Behind a welding robot's elbow a belt drive has to be closed off from spatter, and the same part holds the rear end of a fixed tube, 55 mm outside and 50 mm inside, through which the torch cable runs. Positions are seen from behind, from the tube's axis on the flat mounting face. A Ø89 mm pulley turns on that axis and a Ø64 mm one 81.6 mm to one side; both end 20 mm behind the face. Motor screws stand at the outer corners of the small pulley. Four leads, 4 to 5 mm thick with a least bend radius of 16 mm, come out of a duct 56 mm to the other side and 34 mm down. They must turn back and run forward along the tube. M4 threads lie 84 mm toward the small pulley, 46.5 mm up and down, and 62 mm the other way, 8 mm up. We build 800 a year.

The cover needs two depths and a true seat for the tube, on a link that should stay light. It is sand-cast in A356 with 4 mm walls, then faced at the rim and bored.

- **Low tray:** 27 mm high, 23 mm inside, which leaves about 3 mm behind the pulleys. Its outer corners reach over the motor's screws. Its end wall stands 3.7 mm from the small pulley. The motor can slide 1 mm that way to tension the belt, and a sand-cast wall can lie a millimetre off, which leaves 1.7 mm. An end drawn close round the motor's screws would leave a gap of only 0.7 mm before either, and the pulley could rub. The rim goes out with the tray, so the link's designer is asked to move the end of the mounting face 3 mm outward, to 122.6 mm from the tube's axis.
- **High tray:** 58 mm, over the tube and the duct. The duct is 65 mm from the axis and the leads run along the tube at 30 mm. The 35 mm between them is enough for a turn of two 16 mm radii.
- **Tube seat:** a hub inside the high tray has a 55.2 mm bore, 10 mm deep, in which the tube is bonded. The small clearance lets a jig set it square. A 50 mm hole carries the cable way on through the wall.
- **Rim:** a 7 mm flange with three ears for M4 screws.

CAD program (FreeCAD, mm):

```python
"""Rear cover. The mounting face is z = 0 and z points to the rear; x points toward the small pulley, which is to the left as seen from behind, and y points down."""

import math
import FreeCAD as App
import Part
from FreeCAD import Vector

DRAFT = 1.5  # degrees
CLEAR = {3: 3.4, 4: 4.5, 5: 5.5, 6: 6.6, 8: 9, 10: 11}
SINK = {3: 6, 4: 8, 5: 9.5, 6: 11, 8: 15}
BELT_PITCH, BELT_TEETH = 3, 132  # of J4, HTD 3M
PULLEYS = (64, 90)  # teeth; on the motor, on the J4 shaft
MOTOR_REACH, MOTOR_HALF, MOTOR_CORNER = 27, 24, 14  # the reach keeps the cover's end clear of the pulley
DUCT_AT, DUCT_R = (-56, 34), 15  # takes the wrist's leads past the belt
GUARD_D, GUARD_BORE = 55, 50  # the torch cable's tube

# over the J4 belt
COVER_R, RIM, LOW, HIGH, WALL = 56, 7, 27, 58, 4
HUB, HUB_Z, STOP, EAR = 66, 44, 54, 7
SCREWS = [(84, -46.5), (84, 46.5), (-62, -8)]


def band_points(circles, inset=0.0):
    """For each circle (x, y, r), taken anticlockwise: where a taut band round them all meets it, lies midway and leaves it."""
    ways = [math.atan2(b[1] - a[1], b[0] - a[0]) - math.acos((a[2] - b[2]) / math.dist(a[:2], b[:2])) for a, b in zip(circles, [*circles[1:], circles[0]])]
    arcs = [(a, a + (b - a) % math.tau / 2, b) for a, b in zip([ways[-1], *ways], ways)]
    return [[(x + (r - inset) * math.cos(t), y + (r - inset) * math.sin(t)) for t in arc] for (x, y, r), arc in zip(circles, arcs)]


def band(circles, inset, z):
    """The wire of that band at height z."""
    arcs = [[Vector(x, y, z) for x, y in arc] for arc in band_points(circles, inset)]
    edges = []
    for arc, following in zip(arcs, [*arcs[1:], arcs[0]]):
        edges.append(Part.Arc(*arc).toShape())
        edges.append(Part.LineSegment(arc[2], following[0]).toShape())
    return Part.Wire(edges)


def slab(circles, inset, z0, z1, edge):
    """The band raised from z0 to z1, with draft and a rounded far edge."""
    far = inset + (z1 - z0) * math.tan(math.radians(DRAFT))
    body = Part.makeLoft([band(circles, inset, z0), band(circles, far, z1)], True, True)
    return body.makeFillet(edge, [e for e in body.Edges if e.CenterOfMass.z > z1 - 0.01])


def belt_centres():
    """The distance of the two pulleys at which the stock belt is taut."""
    r1, r2 = [teeth * BELT_PITCH / math.tau for teeth in PULLEYS]
    runs = BELT_TEETH * BELT_PITCH - math.pi * (r1 + r2)
    return (runs + math.sqrt(runs**2 - 8 * (r1 - r2) ** 2)) / 4


J4_CENTRES = belt_centres()
MOTOR_CORNERS = [(J4_CENTRES + MOTOR_REACH, way * MOTOR_HALF, MOTOR_CORNER) for way in (-1, 1)]
EARS = [(*spot, EAR) for spot in SCREWS]
REAR_OUTLINE = [(0, 0, COVER_R), EARS[0], *MOTOR_CORNERS, EARS[1], (0, 0, COVER_R), (*DUCT_AT, DUCT_R + 1), EARS[2]]
GUARD_SEAT = GUARD_D + 0.2  # the drawn tube is bonded in, held square in a jig


def rear_cover_trays(wall):
    """A low tray over the belt and a high one in which the leads turn; with a wall, the room in them."""
    trays = (
        ([(0, 0, COVER_R - 4), *[(x, y, r - 0.5) for x, y, r in MOTOR_CORNERS]], LOW),
        ([(0, 0, COVER_R - 1), (*DUCT_AT, DUCT_R)], HIGH),
    )
    return [slab(circles, wall, -2.5 if wall else 0, high - wall, 6 - wall) for circles, high in trays]


def rear_cover_outside():
    rim = slab(REAR_OUTLINE, 0, -1.5, RIM, 1.5)
    return rim.multiFuse(rear_cover_trays(0)).removeSplitter()


def rear_cover_room():
    low, high = rear_cover_trays(WALL)
    hub_r = (HUB + 1) / 2
    hub = Part.makeCone(hub_r - (HIGH - HUB_Z) * math.tan(math.radians(3)), hub_r, HIGH - HUB_Z, Vector(0, 0, HUB_Z))
    return low.fuse(high).removeSplitter().cut(hub)


def rear_cover_cuts():
    # rim
    cuts = [Part.makeBox(204, 116, 2.5, Vector(24 - 102, -58, -2.5))]
    # guard tube seat
    cuts.append(Part.makeCylinder(GUARD_SEAT / 2, STOP - HUB_Z + 1.1, Vector(0, 0, HUB_Z - 1.1)))
    cuts.append(Part.makeCylinder(GUARD_BORE / 2, HIGH - HUB_Z + 2.1, Vector(0, 0, HUB_Z - 1.1)))
    # screws
    for x, y in SCREWS:
        cuts.append(Part.makeCylinder(CLEAR[4] / 2, RIM + 0.2, Vector(x, y, -0.1)))
        cuts.append(Part.makeCylinder((SINK[4] + 0.5) / 2, 1.6, Vector(x, y, RIM - 1.5)))
    return cuts


def make_rear_cover():
    cover = rear_cover_outside().cut(rear_cover_room())
    for body in rear_cover_cuts():
        cover = cover.cut(body)
    return cover.removeSplitter()


result = make_rear_cover()
Part.show(result)
```
